Behind two drive trays in a rack box, a wall must stop the trays, tie their bay walls to the box's sides and let cooling air through only behind the drives. Its front face is at y 215 from the box's front; x is taken from the centreline and z from the underside. The floor is at z 1, the sides at x ±219, the lid at z 87, and 3 mm locating pegs stand at x ±150, y 227. Bay-wall flanges meet it at x ±10.7 to ±23.7 and ±173.3 to ±186.3. Each tray pushes on it below z 34 with up to 100 N and is drawn up by a captive M4 screw, 6.4 mm shank, at x ±98.5, z 20. Drive plugs, 46 wide and centred at z 51, must lift out upward, and a lead with its plug passes a grommet for a 16 mm hole at x 0, z 20. Yearly need: 2,000.

The trays need a solid wall low down, while air and plugs need an opening higher up. So the wall runs the full width, with a notch 140 mm wide behind each drive that starts at about z 38 and is open at the top. A plug can then be pulled back and lifted straight out.

The notch would leave a weak edge just above the tray's stop, so a lip is bent back along its lower side. End flanges are spot-welded to the side walls and a 20 mm foot to the floor, placed by two 3.2 mm holes over the pegs. The uncut strips beside the notches take the bay walls' flanges.

The material is 1 mm galvanised steel, which welds well and needs no paint inside the box. The laser cuts the outline without a special tool, and the brake folds lips, foot and ends.

CAD program (OpenSCAD, mm):

```openscad
// Cross wall.

$fn = 96;

T = 1;
MID = T / 2;
PEG_HOLE = 3.2;
PEG_X = 150;
H = 88;
BODY_W = 440;
SIDE_X = BODY_W / 2;
WALL_H = 86.4;
FLANGE = 13;  // of the inner walls
RELIEF = 1.5;
FOOT = 20;
BAY_X = 98.5;
SERVICE_SHANK = 6.4;
TRAY_END = 215;
TRAY_SCREW_Z = 20;
CROSS_H = 38;  // the cross wall's openings behind the drives
CROSS_GAP = 140;
GROMMET_HOLE = 16;
PANEL_LEAD_Z = 20;
SIDES = [-1, 1];

y = TRAY_END + MID;
low = 4;
eps = 0.01;

// A rectangle centred on x, with its two front corners rounded.
module plan(width, y0, y1, radius) {
    hull() {
        for (s = SIDES)
            translate([s * (width / 2 - radius), y0 + radius])
                circle(r = radius);
        translate([-width / 2, y0 + radius])
            square([width, y1 - y0 - radius]);
    }
}

// A rectangle from the origin, with the corner at the origin rounded.
module rounded(size, radius) {
    hull() {
        translate([radius, radius])
            circle(r = radius);
        translate([radius, 0])
            square([size.x - radius, size.y]);
        translate([0, radius])
            square([size.x, size.y - radius]);
    }
}

// Section of a sheet with one bend, at the origin.
module angle_section(size) {
    difference() {
        rounded(size, 2 * T);
        translate([T, T])
            rounded(size, T);
    }
}

// Extrudes a y-z section along x, centred.
module along_x(width) {
    rotate([90, 0, 90])
        linear_extrude(width, center = true)
            children();
}

// upright sheet with a flange at each end
module upright() {
    width = 2 * (SIDE_X - T);
    translate([0, 0, low])
        linear_extrude(WALL_H - low)
            difference() {
                plan(width, TRAY_END, y + FLANGE, 2 * T);
                plan(width - 2 * T, TRAY_END + T, y + FLANGE + eps, T);
            }
}

module foot() {
    translate([0, TRAY_END, T])
        along_x(2 * (SIDE_X - 5))
            angle_section([FOOT, 2 * low - T]);
}

// openings, each with a folded lip along its lower edge
module openings() {
    for (s = SIDES)
        translate([s * BAY_X, y, CROSS_H - 2.5 + H / 2])
            cube([CROSS_GAP, T + 2 * eps, H], center = true);
}

module lip() {
    translate([0, TRAY_END, CROSS_H + MID])
        along_x(CROSS_GAP - 2 * RELIEF)
            mirror([0, 1])
                angle_section([y + 7 - TRAY_END, 4 + MID]);
}

// A hole through the upright sheet.
module rear_hole(x, z, d) {
    translate([x, TRAY_END - eps, z])
        rotate([-90, 0, 0])
            cylinder(d = d, h = T + 2 * eps);
}

module holes() {
    for (s = SIDES) {
        rear_hole(s * BAY_X, TRAY_SCREW_Z, SERVICE_SHANK);
        translate([s * PEG_X, TRAY_END + 12, T - eps])
            cylinder(d = PEG_HOLE, h = T + 2 * eps);
    }
    rear_hole(0, PANEL_LEAD_Z, GROMMET_HOLE);
}

difference() {
    union() {
        difference() {
            union() {
                upright();
                foot();
            }
            openings();
        }
        for (s = SIDES)
            translate([s * BAY_X, 0, 0])
                lip();
    }
    holes();
}
```
